- Slides sideways in an autosampler's head and holds a forward-reaching arm with its motor.
- Datum: arm's axis; y rearward from the head's face, x towards home, z up.
- Arm: tube root 24.98 across, ending at y = 32.5, clocked by a 3 mm dowel at y = 29.5; removable.
- Motor: NEMA 17 face at y = 35, screwed from the front.
- Guide shaft along x at y = 20, z = -32, in two bushes 14 outside, 15 long.
- Lead screw at y = 20, z = -66: nut body 20 x 24, M4 screws 15.5 above and below.
- Guide shoe, 20 x 30, on top at z = 22, two M3 screws.
- Slotted switch, 13 wide, beside the arm at z = -5, mounted at x = -17.
- A cover plate (M3), a 3 mm home pin and a ribbon clamp also fasten here.
- Worst load: 57 N sideways, 337 in front of the shaft.
- 300 a year.

Every axis here has to be square or parallel to the others, so one block of 6061 carries them all. It is milled from plate and anodised, with the guide bore and the nut's bore cut in one set-up.

The body is 60 mm wide and 30 mm thick. The width puts the bushes' middles 47 mm apart. In a stall they see 57 × 337 / 47 = 409 N each, or 2.3 MPa on 12 by 15 mm.

The arm's seat is a 25 mm bore, 27.5 mm deep, with a 1.5 mm slit to one side. Two M4 screws draw it shut on the tube, so the arm is held without play and still comes out. The bore runs on at 22.1 mm to centre the motor.

Below the guide the block narrows to a 35 mm leg that carries the nut. The motor screws' heads are sunk 4 mm, out of the cover plate's way, and the switch lies in a groove in the side.

CAD program (CadQuery, mm):

```python
"""Carriage."""

import cadquery as cq

PITCH = {3: 0.5, 3.5: 0.6, 4: 0.7, 5: 0.8}
CLEAR = {3: 3.4, 4: 4.5, 5: 5.5}
LEAD_IN = 0.4
ARM_Z = 193
GUIDE_Y = 20
GUIDE_Z = (161, 228)
BUSH_OD = 14
X_SCREW_Z = 127
X_NUT_D = 20
X_NUT_HOLE = 15.5
X_NUT_TAP = 10
NEMA17 = dict(side=42.3, length=34, pitch=31, pilot=22, boss=2, shaft=5, reach=24, front=8, rear=9, corner=4.5, hole=3, deep=4.5, heads=0)
SWITCH_HOLES = (14, 20.5)  # from the mouth
X_SWITCH_Z = 174
X_PIN_X = 26.5
PIN_D = 3
PIN_SEAT = 8
RIBBON_Y = 22
CLIP_SCREW = 8
LUG_CLIP_X = 1
CLIP_TAP = 7
CARRIAGE_W, CARRIAGE_Y0, CARRIAGE_Y1 = 60, 5, 35
CARRIAGE_TOP, CARRIAGE_STEP, CARRIAGE_LOW, LUG_X = 22, -44, -88, 5
ARM_ROOT = 32.5
ARM_SEAT_D = 25
PINCH_SLIT, PINCH_X, PINCH_Y, PINCH_TAP = 1.5, 22.5, (10.5, 29.5), 31.5  # two screws draw the slit seat shut on the root
KEY_Y = 29.5
MOTOR_SCREW_SINK_D, MOTOR_SCREW_SINK = 6, 4
Y_SWITCH_X, Y_SWITCH_ROOM = -17, 13.6  # the switch lies in a groove in the carriage's side
SHOE_SCREWS = [(6, 9.5), (-6, 30.5)]
SHOE_TAP = 7
FACE_SCREWS = [(-24, 17), (24, -17)]
FLAG_Z = -5
SIDES = (-1, 1)


def tapped(m, depth):
    """Blind thread as cboreHole sizes; the tap drill goes three pitches further."""
    return m - PITCH[m], m, depth, depth + 3 * PITCH[m]


CLIP_SCREW_Y = [RIBBON_Y + s * CLIP_SCREW for s in SIDES]

a, front, rear, top = CARRIAGE_W / 2, CARRIAGE_Y0, CARRIAGE_Y1, CARRIAGE_TOP
nut_z = X_SCREW_Z - ARM_Z
bush_z = GUIDE_Z[0] - ARM_Z

# each workplane faces out of the body, so holes run inwards
front_plane = cq.Workplane("XZ", origin=(0, front, 0))
top_plane = cq.Workplane("XY", origin=(0, 0, top))

carriage = (
    cq.Workplane("XZ", origin=(0, rear, 0))
    .polyline([(-a, CARRIAGE_LOW), (LUG_X, CARRIAGE_LOW), (LUG_X, CARRIAGE_STEP), (a, CARRIAGE_STEP), (a, top), (-a, top)])
    .close()
    .extrude(rear - front)
)

# arm's seat, with its slit, screws and dowel
slit = cq.Workplane("XY").box(a, rear - front, PINCH_SLIT, centered=(False, False, True)).translate((0, front, 0))
pinch_screws = [(PINCH_X, y) for y in PINCH_Y]
carriage = (
    carriage.copyWorkplane(front_plane)
    .pushPoints([(0, 0)])
    .cskHole(ARM_SEAT_D, ARM_SEAT_D + 2 * LEAD_IN, 90, ARM_ROOT - front)
    .cut(slit)
    .copyWorkplane(top_plane)
    .pushPoints(pinch_screws)
    .hole(CLEAR[4], top)
    .pushPoints(pinch_screws)
    .cboreHole(*tapped(4, PINCH_TAP))
    .pushPoints([(0, KEY_Y)])
    .hole(PIN_D, top)
)

# Y motor (NEMA 17 face) and face plate
carriage = (
    carriage.copyWorkplane(front_plane)
    .pushPoints([(0, 0)])
    .hole(NEMA17["pilot"] + 0.1, rear - front)
    .pushPoints([(x * NEMA17["pitch"] / 2, z * NEMA17["pitch"] / 2) for x in SIDES for z in SIDES])
    .cboreHole(CLEAR[3], MOTOR_SCREW_SINK_D, MOTOR_SCREW_SINK, rear - front)
    .pushPoints(FACE_SCREWS)
    .cboreHole(*tapped(3, 8))
)

# guide bushes, shoe and X nut
carriage = (
    carriage.copyWorkplane(cq.Workplane("YZ", origin=(a, 0, 0)))
    .pushPoints([(GUIDE_Y, bush_z)])
    .cskHole(BUSH_OD, BUSH_OD + 2 * LEAD_IN, 90, a)
    .copyWorkplane(cq.Workplane("ZY", origin=(-a, 0, 0)))
    .pushPoints([(bush_z, GUIDE_Y)])
    .cskHole(BUSH_OD, BUSH_OD + 2 * LEAD_IN, 90, a)
    .copyWorkplane(top_plane)
    .pushPoints(SHOE_SCREWS)
    .cboreHole(*tapped(3, SHOE_TAP))
    .copyWorkplane(cq.Workplane("YZ", origin=(LUG_X, 0, 0)))
    .pushPoints([(GUIDE_Y, nut_z)])
    .hole(X_NUT_D + 0.25, a + LUG_X)
    .pushPoints([(GUIDE_Y, nut_z + s * X_NUT_HOLE) for s in SIDES])
    .cboreHole(*tapped(4, X_NUT_TAP))
)

# Y home switch, X home pin and the ribbon's clamp
groove = (
    cq.Workplane("XY")
    .box(a + Y_SWITCH_X, rear - front, Y_SWITCH_ROOM, centered=(False, False, True))
    .translate((-a, front, FLAG_Z))
)
carriage = (
    carriage.cut(groove)
    .copyWorkplane(cq.Workplane("ZY", origin=(Y_SWITCH_X, 0, 0)))
    .pushPoints([(FLAG_Z, front + y) for y in SWITCH_HOLES])
    .hole(3, -Y_SWITCH_X)
    .copyWorkplane(cq.Workplane("ZX", origin=(0, rear, 0)))
    .pushPoints([(X_SWITCH_Z - ARM_Z, X_PIN_X)])
    .hole(PIN_D, PIN_SEAT + 1)
    .copyWorkplane(cq.Workplane("YX", origin=(0, 0, CARRIAGE_LOW)))
    .pushPoints([(y, LUG_CLIP_X) for y in CLIP_SCREW_Y])
    .cboreHole(*tapped(3, CLIP_TAP))
)

result = carriage
```
